The flight controller of a toy quadcopter senses its own motion, so its circuit board must be shielded from the rotors' vibration. It hangs on four soft mounts.

- Board: 0.8 mm thick, with 4 mm holes. The mounts stay in it when it is lifted off.
- Frame: a 2.8 mm stud passes through each mount. It rises 2.4 mm from a flat post 4.4 mm across.
- A screw with a 4.4 mm collar seats on the stud's top and must press the mount by 0.2 mm.
- The board's underside lies 0.9 mm above the post.
- No hard contact between board and frame.
- 400,000 a year.

A grommet holds, spaces and cushions the board in one piece: two flanges with a groove between them, snapped into the board's hole. Silicone is soft, keeps its spring and can be squeezed through a 4 mm hole.

The groove is 4 mm across and 0.8 mm wide, to fit hole and board. With a 2.8 mm bore this leaves 0.6 mm of rubber between board and stud. Each flange is 0.9 mm thick, which makes the piece 2.6 mm high. Over a 2.4 mm stud the screw's collar therefore squeezes it by the 0.2 mm asked for, however hard the screw is driven.

The flanges are 5.4 mm across, 0.7 mm wider than the hole all round. That is enough to hold, and the lower flange can still be stripped out of a two-part mould. Chamfers of 0.3 mm ease it into the board. Top and bottom are alike.

The mounts do not shield the board from the rotors' slowest shake, 67 Hz in hover (4,000 rpm). In silicone of 30 Shore A each gives roughly 6.5 N/mm, so a board of about 4 g resonates near 400 Hz, and only vibration above 1.4 times that, about 560 Hz, is reduced. That covers the whine of the gears' teeth at 4,300 Hz. The motors' own shake, 433 Hz in hover (26,000 rpm), falls on the resonance, and the mounts make it worse. To reduce the 67 Hz shake at all, the mounts would have to be some 70 times softer, which no silicone in this shape can be. So a second-order low-pass filter at 20 Hz is asked of the controller's programmer, on motion signals sampled at least 1,000 times a second. It cuts the 67 Hz shake to about a tenth, and the motors' to about a fiftieth even if the mounts magnify it tenfold. It also delays the signals by some 11 ms, which the tuning of the flight control must allow for. The mounts alone don't meet the need, so the filter must be in place before production.

The part in build123d (millimetres):

```python
"""Board damper. A grommet that stays in the board's hole and slips over a stud of the frame."""

from build123d import *

BOARD_T = 0.8
BOARD_HOLE_D = 4
DAMPER_D = 5.4
DAMPER_T = 0.9
DAMPER_BORE = 2.8
UP = (Align.CENTER, Align.CENTER, Align.MIN)
CUT = Mode.SUBTRACT


def post(x, y, z0, z1, d0, d1=None, mode=Mode.ADD):
    """An upright round feature, d0 across at z0 and d1 at z1."""
    with Locations((x, y, z0)):
        if d1 is None:
            Cylinder(d0 / 2, z1 - z0, align=UP, mode=mode)
        else:
            Cone(d0 / 2, d1 / 2, z1 - z0, align=UP, mode=mode)


high = 2 * DAMPER_T + BOARD_T
with BuildPart() as damper:
    post(0, 0, 0, high, DAMPER_D)
    chamfer(damper.edges().filter_by(GeomType.CIRCLE), 0.3)
    with BuildSketch(Plane.XY.offset(DAMPER_T)):
        Circle(DAMPER_D)
        Circle(BOARD_HOLE_D / 2, mode=CUT)
    extrude(amount=BOARD_T, mode=CUT)
    post(0, 0, 0, high, DAMPER_BORE, mode=CUT)

result = damper.part
```
